A wire feeder for welding stands on two runners. Each runner carries one side of its frame and rests on two rubber feet.

What the runner meets, measured from its front end:
- Rubber feet, 25 high and 36 across, centred at 19 and 262 under the runner. An M6 × 35 socket screw goes through each from above into a nut, whose seat is 28 below the runner's underside. The head is 10 across.
- Two cross ties of 25.4 square steel tube, which join it at 50 and 330.
- A 1.5 mm steel side sheet, on its outside from 277 back. Its lower rear corner is rounded from about 517.
- Weight of the feeder with wire: 27 kg. A hose may pull down with 100 N at 552.

400 pieces a year.

The cross ties are 25.4 square tube, so the runner is the same section, with a 2 mm wall. The parts then meet flush and share one stock. It is sawn to 520, which ends it about where the side sheet's corner begins to round.

The screw must not squeeze the tube flat. I therefore drill 6.6 through both walls at 19 and 262, then open the upper wall to 12. The 10 mm head drops through and bears on the lower wall. The screw clamps only 2 of the runner's steel, with the rubber foot's sleeve and the sheet under it, and 35 of length is enough to fill the nut.

The hose's pull acts 290 behind the rear foot: 29 N m. Shared by two runners with about 810 mm³ each, measured across the screw's holes, that is 18 MPa, far below the 235 at which the steel yields.

S235 suits the welding. A drill jig places the holes, and there is nothing else to machine.

The part in CadQuery (millimetres):

```python
"""Skid; z runs back from its front end, and -y is up. The bolts' heads pass the upper wall and bear on the lower."""

import cadquery as cq

BOX, BOX_WALL, BOX_R = 25.4, 2, 3
SKID_YS = (370, 890)
FEEDER_FOOT_YS = (389, 632)
CLEAR = {2: 2.2, 2.5: 2.7, 3: 3.4, 4: 4.5, 5: 5.5, 6: 6.6, 8: 9}


def make_box_tube(length, w=BOX, h=BOX):
    """Along z from 0."""
    bore = (
        cq.Workplane("XY")
        .rect(w - 2 * BOX_WALL, h - 2 * BOX_WALL)
        .extrude(length)
        .edges("|Z")
        .fillet(BOX_R - BOX_WALL)
    )
    return cq.Workplane("XY").rect(w, h).extrude(length).edges("|Z").fillet(BOX_R).cut(bore)


SKID_HOLES = [(0, y - SKID_YS[0]) for y in FEEDER_FOOT_YS]

skid = (
    make_box_tube(SKID_YS[1] - SKID_YS[0])
    .copyWorkplane(cq.Workplane("XZ", origin=(0, -BOX / 2, 0)))
    .pushPoints(SKID_HOLES)
    .cboreHole(CLEAR[6], 12, BOX_WALL)
)

result = skid
```
